A tension spring works the belt clutch between a mower's engine and its pumps. Its lower hook needs an anchor on the steel deck.

Measure from the deck's top and the front face of the upright bracket behind. The spring stands upright, with its line 12 mm in front of that face. It is 21 mm in diameter, of 3 mm wire. The lower hook's hole has to be 12 mm above the deck. The running belts pass about 27 mm in front of the bracket. When the clutch opens, the spring leans sideways by about 2 degrees, along the bracket's face.

It pulls 235 N in work and up to 350 N with the clutch open, at every start. It is closed in by a guard, but is damp and dusty. One per machine, 150 a year.

With a pull of only 350 N, nearly any shape is strong enough. What counts is a hole at the right height and a foot that is easy to weld.

I cut it from 8 mm S235. It stands parallel to the bracket, from 8 to 16 mm in front of it, and so stays clear of the belts. The foot is 32 mm wide, for a good length of weld. Above, it narrows to a 12 mm round head, small enough for the hook to pass round.

The hole is 6 mm, so that the 3 mm wire can turn in it as the spring leans. It is drilled, which leaves a smoother bore for the hook than a laser would in plate this thick. Beside the hole, 2 × 3 × 8 = 48 mm² carry the load at 7 MPa.

The tab is tumbled, then coated with the frame.

The part in FreeCAD (millimetres):

```python
"""Spring tab. x runs along the bracket's face from the tab's middle, y up from the deck's top, z forward from 8 mm in front of the bracket's face."""

import FreeCAD as App
import Part
from FreeCAD import Vector

CLUTCH_T = 8
SPRING_TAB_H = 12
HOOK_D = 6
HOOK_LUG = 12

sides = Part.makePolygon([
    Vector(-HOOK_LUG / 2, SPRING_TAB_H, 0),
    Vector(-HOOK_LUG / 2, SPRING_TAB_H - 1, 0),
    Vector(-16, 0, 0),
    Vector(16, 0, 0),
    Vector(HOOK_LUG / 2, SPRING_TAB_H - 1, 0),
    Vector(HOOK_LUG / 2, SPRING_TAB_H, 0),
])
lug = Part.Arc(
    Vector(HOOK_LUG / 2, SPRING_TAB_H, 0),
    Vector(0, SPRING_TAB_H + HOOK_LUG / 2, 0),
    Vector(-HOOK_LUG / 2, SPRING_TAB_H, 0),
).toShape()

tab = Part.Face(Part.Wire(sides.Edges + [lug])).extrude(Vector(0, 0, CLUTCH_T))
tab = tab.cut(Part.makeCylinder(HOOK_D / 2, CLUTCH_T + 2, Vector(0, SPRING_TAB_H, -1)))

result = tab
Part.show(result)
```
